- Forms the bottom of a toy beetle's head and carries the hinge of its long lower horn.
- Measured from the centre of its underside, x forward, z up:
  - the head's main block sits on top at z = 6.4, with two seats 4.8 across and 2 deep at x = 0, y = ±4;
  - a side plate presses on each end at y = ±7.9, with one such seat at x = 0, z = 3.2;
  - the horn's spring clip, 3.3 wide and 5.4 across, takes a 3.2 bar along y at x = 7.5, z = 2.1.
- The underside should still fit two ordinary brick studs at y = ±4.
- Rough handling pulls on the horn until its clip lets go, at about 7 N.
- One per toy, 50,000 toys a year.

The side plates tie this piece to the block above, so its studs must line up on three faces. One ABS moulding does that, with a slide at each end for the side studs.

It is 7.8 by 15.8 by 6.4, cored from below to a 1.2 roof. Inside, the walls are straight for the first 2 mm, where studs grip, and drafted by 0.6° above, so that the deep core releases.

Two arms, 3.5 apart inside, hold the bar and guide the clip with 0.1 a side. They are 1.4 thick and 3.2 high. With 3.5 N on each, 3.6 out from the wall, the stress is 12.6 / 2.4 = 5 MPa, so slim arms are enough. The bar runs on past the arms to 13 overall, with ends rounded by 0.5. The mould parts at the middle of the bar, so the bar itself needs no slide.

CAD program (CadQuery, mm):

```python
"""Chin brick."""

import math
import cadquery as cq

PITCH = 8
PLAY = 0.1  # a face stands this far inside its grid line
PLATE = 3.2
BRICK = 3 * PLATE
HALF = PITCH / 2 - PLAY
WALL = 1.5
SOCKET_DEPTH = 2
STUD_D = 4.87  # 0.07 tight in its seat
STUD_H = 1.7
STUD_LAND = 0.6  # a stud grips only at the seat's rim, where the wall gives
RELIEF = 0.1  # a stud or shank tapers this much a side beyond its land
STUD_BORE = 2.8  # in hollow studs
ROOF = PLATE - SOCKET_DEPTH
PIN_D = 3.1  # guides the studs and leaves the gripping to the walls
CORNER = 0.4  # inside a stud seat
LEAD_IN = 0.3
ROUND = 0.2  # on the cheeks of hinges
DRAFT = 0.6  # on walls taller than a plate
LEAN = math.tan(math.radians(DRAFT))
BAR_D = 3.2
CLIP_W = 3.3
FORK_GAP = CLIP_W + 2 * PLAY
BAR_Z = 2.1
LUG_R = 2.1
BROW_Z = BRICK - PITCH / 2
TEMPLE_Z = BROW_Z - PLATE / 4  # height of the end studs on the block above, from its underside; this piece's lie one pitch lower
CHIN_H = 2 * PLATE
HORN_REACH = 7.5
HORN_BAR = 13
HORN_BAR_END = 0.5
HORN_LUG_W = 1.4


def span(studs):
    return studs * PITCH - 2 * PLAY


def peg(diameter, length, land):
    """A stud or shank standing on the origin: its gripping land, a slight taper and its lead-in."""
    r = diameter / 2
    return (
        cq.Workplane("XZ")
        .polyline([(0, 0), (r, 0), (r, land), (r - RELIEF, length - LEAD_IN), (r - RELIEF - LEAD_IN, length), (0, length)])
        .close()
        .revolve(360, (0, 0, 0), (0, 1, 0))
    )


def outline(nx, ny, inset, z):
    """The inner outline of the walls at height z."""
    return (
        cq.Sketch()
        .rect(span(nx) - 2 * (WALL + inset), span(ny) - 2 * (WALL + inset))
        .vertices()
        .fillet(CORNER - inset)
        .moved(cq.Location(cq.Vector(0, 0, z)))
    )


def underside(nx, ny, height):
    """The room for the studs below, around a pin: straight where studs are gripped and with draft above."""
    lean = (height - SOCKET_DEPTH) * LEAN
    rim = outline(nx, ny, 0, SOCKET_DEPTH)
    seat = cq.Workplane("XY").placeSketch(outline(nx, ny, 0, 0)).extrude(SOCKET_DEPTH)
    upper = cq.Workplane("XY").placeSketch(rim, outline(nx, ny, lean, height)).loft(ruled=True)
    r = PIN_D / 2
    pin = (
        cq.Workplane("XZ")
        .polyline([(0, 0), (r, 0), (r, SOCKET_DEPTH), (r + lean, height), (0, height)])
        .close()
        .revolve(360, (0, 0, 0), (0, 1, 0))
    )
    return seat.union(upper).cut(pin)


def lugs(root, reach, z, width):
    """Two arms with round ends, one on each side of the clip that takes their bar."""
    bottom = z - LUG_R
    top = bottom + PLATE
    return (
        cq.Workplane("XZ")
        .workplane(offset=FORK_GAP / 2)
        .moveTo(root, bottom)
        .lineTo(reach, bottom)
        .threePointArc((reach + LUG_R, z), (reach - math.sqrt(LUG_R**2 - (top - z) ** 2), top))
        .lineTo(root, top)
        .close()
        .extrude(width)
        .mirror("XZ", union=True)
    )


def side_stud():
    """A hollow stud for a brick's side; it starts inside the wall, which may have draft."""
    hole = cq.Workplane("XY", origin=(0, 0, 2 * LEAD_IN)).circle(STUD_BORE / 2).extrude(STUD_H)
    return peg(STUD_D, STUD_H + LEAD_IN, STUD_LAND + LEAD_IN).cut(hole)


def end_studs(z):
    return (
        side_stud()
        .rotate((0, 0, 0), (1, 0, 0), 90)
        .translate((0, LEAD_IN - span(2) / 2, z))
        .mirror("XZ", union=True)
    )


chin = (
    cq.Workplane("XY")
    .rect(span(1), span(2))
    .extrude(CHIN_H, taper=DRAFT)
    .union(lugs(HALF - LEAD_IN, HORN_REACH, BAR_Z, HORN_LUG_W))
)
chin = (
    chin.edges("%CIRCLE")
    .filter(lambda e: abs(e.radius() - LUG_R) < 0.005 and abs(e.Center().y) > FORK_GAP / 2 + PLAY)
    .fillet(ROUND)
)

bar = (
    cq.Workplane("XZ", origin=(HORN_REACH, 0, BAR_Z))
    .circle(BAR_D / 2)
    .extrude(HORN_BAR / 2, both=True)
    .faces("<Y or >Y")
    .edges()
    .fillet(HORN_BAR_END)
)
chin = chin.union(bar).cut(underside(1, 2, CHIN_H - ROOF))

stud = peg(STUD_D, STUD_H, STUD_LAND)
for y in (-PITCH / 2, PITCH / 2):
    chin = chin.union(stud.translate((0, y, CHIN_H)))

result = chin.union(end_studs(CHIN_H + TEMPLE_Z - PITCH))
```
